Two optical mounts in one laser head have the same mouth, and one kind of ring is to hold down the contents of both, so 600 are needed a year. Measured from the face where the ring presses, the bore is 19 mm below, 19.5 mm from 0.2 to 1.2 mm up, and threaded M20 x 0.5 above that. In one mount the ring squeezes an O-ring of 17 mm bore and 1 mm cord on a lens, with about 70 N; in the other it presses on a rim from 17 to 19 mm across, and a carrier passes 5 mm above the face. A beam needs 15 mm clear, and stray light must not be reflected.

The thread stops 1.2 mm short of the pressing face, so a plain threaded ring would run out of thread before it pressed. A nose 18.9 mm across and 1.5 mm long goes ahead through the unthreaded part.

The bore is 17 mm. It clears the beam and leaves a pressing face almost 1 mm wide, which covers the O-ring's cord in one mount and the rim in the other.

At 4 mm high the ring stays below the passing carrier and has about 2 mm of full thread, nearly four turns, which is ample for 70 N. A slot across the top, 1.6 x 0.8 mm, takes a ring spanner.

It is turned from 6061 and anodised black. Face and thread are cut in one chucking, so that the ring does not press the lens askew.

The part in build123d (millimetres):

```python
"""Lens retainer."""

from build123d import *

LEAD_IN = 0.3
LENS_D = 19
SPACER_BORE = 17
RETAINER_THREAD, RETAINER_T, RETAINER_NOSE = 20, 4, 1.5
KEY_SLOT_W, KEY_SLOT_DEPTH = 1.6, 0.8  # for a ring spanner
UP = (Align.CENTER, Align.CENTER, Align.MIN)
DOWN = (Align.CENTER, Align.CENTER, Align.MAX)


def counterclockwise(points):
    area = sum(a[0] * b[1] - a[1] * b[0] for a, b in zip(points, [*points[1:], points[0]]))
    return list(points) if area > 0 else list(points)[::-1]


def section(profile):
    """The half section of a turned piece."""
    with BuildSketch(Plane.XZ) as half:
        Polygon(*counterclockwise(profile), align=None)
    return half.sketch


def key_slots(top, length, down=False):
    """A slot across a ring's face for its spanner."""
    with Locations((0, 0, top)):
        Box(length, KEY_SLOT_W, KEY_SLOT_DEPTH, align=UP if down else DOWN, mode=Mode.SUBTRACT)


def retainer_profile():
    a, nose, r = SPACER_BORE / 2, (LENS_D - 0.1) / 2, RETAINER_THREAD / 2
    return [(a, 0), (nose, 0), (nose, RETAINER_NOSE), (r - LEAD_IN, RETAINER_NOSE), (r, RETAINER_NOSE + LEAD_IN), (r, RETAINER_T - LEAD_IN), (r - LEAD_IN, RETAINER_T), (a, RETAINER_T)]


with BuildPart() as retainer:
    revolve(section(retainer_profile()), Axis.Z)
    key_slots(RETAINER_T, RETAINER_THREAD)

result = retainer.part
```
